In a fridge cabinet, the cold inner liner and the warm outer shell come close together round the door opening. This strip bridges them along the top and along the bottom, closes the gap against foam, and must pass little heat.

Datum: the line where the liner's inner surface, carried forward, meets the plane of the cabinet's front. "Outward" is away from the opening.
- Liner: 0.6 mm sheet, its edge 21 mm behind the front plane.
- Shell: 0.6 mm sheet behind the front plane, its edge 6 mm outward.
- The opening is 520 mm wide. Upright strips of the same section meet this one at 45°.
- The door's gasket touches the shell from 15 mm outward at the top and from 26 mm at the bottom, and the door's back is 9 mm in front.
- 6 °C inside, 30 °C outside; wiped with detergent.
- Two per cabinet, 6,000 a year.

Heat decides the material. If 0.6 mm stainless ran across the 21 mm gap, it would carry 15 x 0.0006 x 0.52 / 0.021 x 24 K = 5.3 W along this one side. A 1.5 mm PVC wall carries about 0.15 W.

PVC also extrudes to an even section, which a saw then mitres at both ends to meet the uprights. The strip is 520 mm long at the liner's surface and 540 mm at its outer lip.

A groove 0.8 mm high and 8 mm deep takes the liner's edge, which stops at its closed end. An extruded groove easily varies by 0.1 mm, so one of 0.6 mm could come out at 0.5 mm and wouldn't go over the 0.6 mm sheet; at 0.8 mm, at least 0.1 mm of play is left. The added height is all on the outward side, so the inner wall still lies on the liner's surface. A little adhesive in the groove holds the strip and keeps foam from creeping through the play. The uprights share this section, so their designer is asked for the same 0.8 mm groove. At the front, a lip laps the shell's face by 4 mm, and a short foot behind it stands on the shell's edge, so the strip locates itself on both sheets and covers the gap. The lip ends 10 mm outward, 5 mm short of the gasket at the top and 16 mm at the bottom, and stands 1.5 mm proud of the face.

CAD program (CadQuery, mm):

```python
"""Breaker rail."""

import cadquery as cq

SKIN = 0.6
GROOVE_H = SKIN + 0.2  # play over the liner's edge, since an extruded groove varies by 0.1
FACE_Y = 47
LINER_X = 260
LINER_Y0 = 68
REVEAL = 6  # from the liner to the edge of the shell's front flanges


def breaker_section():
    """Thermal breaker: its groove takes the liner's edge, its flange laps the shell's."""
    t, groove = 1.5, LINER_Y0 - FACE_Y
    return (
        cq.Workplane("YZ")
        .polyline(
            [
                (-t, -REVEAL - 4),
                (0, -REVEAL - 4),
                (0, -REVEAL),
                (3, -REVEAL),
                (3, -REVEAL + t),
                (0, -REVEAL + t),
                (0, 0),
                (groove - t, 0),
                (groove - t, -GROOVE_H - t),
                (groove + 8, -GROOVE_H - t),
                (groove + 8, -GROOVE_H),
                (groove, -GROOVE_H),
                (groove, 0),
                (groove + 8, 0),
                (groove + 8, t),
                (-t, t),
            ]
        )
        .close()
    )


length = 2 * LINER_X

# 45 degree mitres at both ends, length apart at z = 0
mitres = (
    cq.Workplane("XZ")
    .polyline(
        [
            (-length / 2 - 20, -20),
            (length / 2 + 20, -20),
            (length / 2 - 20, 20),
            (-length / 2 + 20, 20),
        ]
    )
    .close()
    .extrude(50, both=True)
)

result = breaker_section().extrude(length, both=True).intersect(mitres)
```
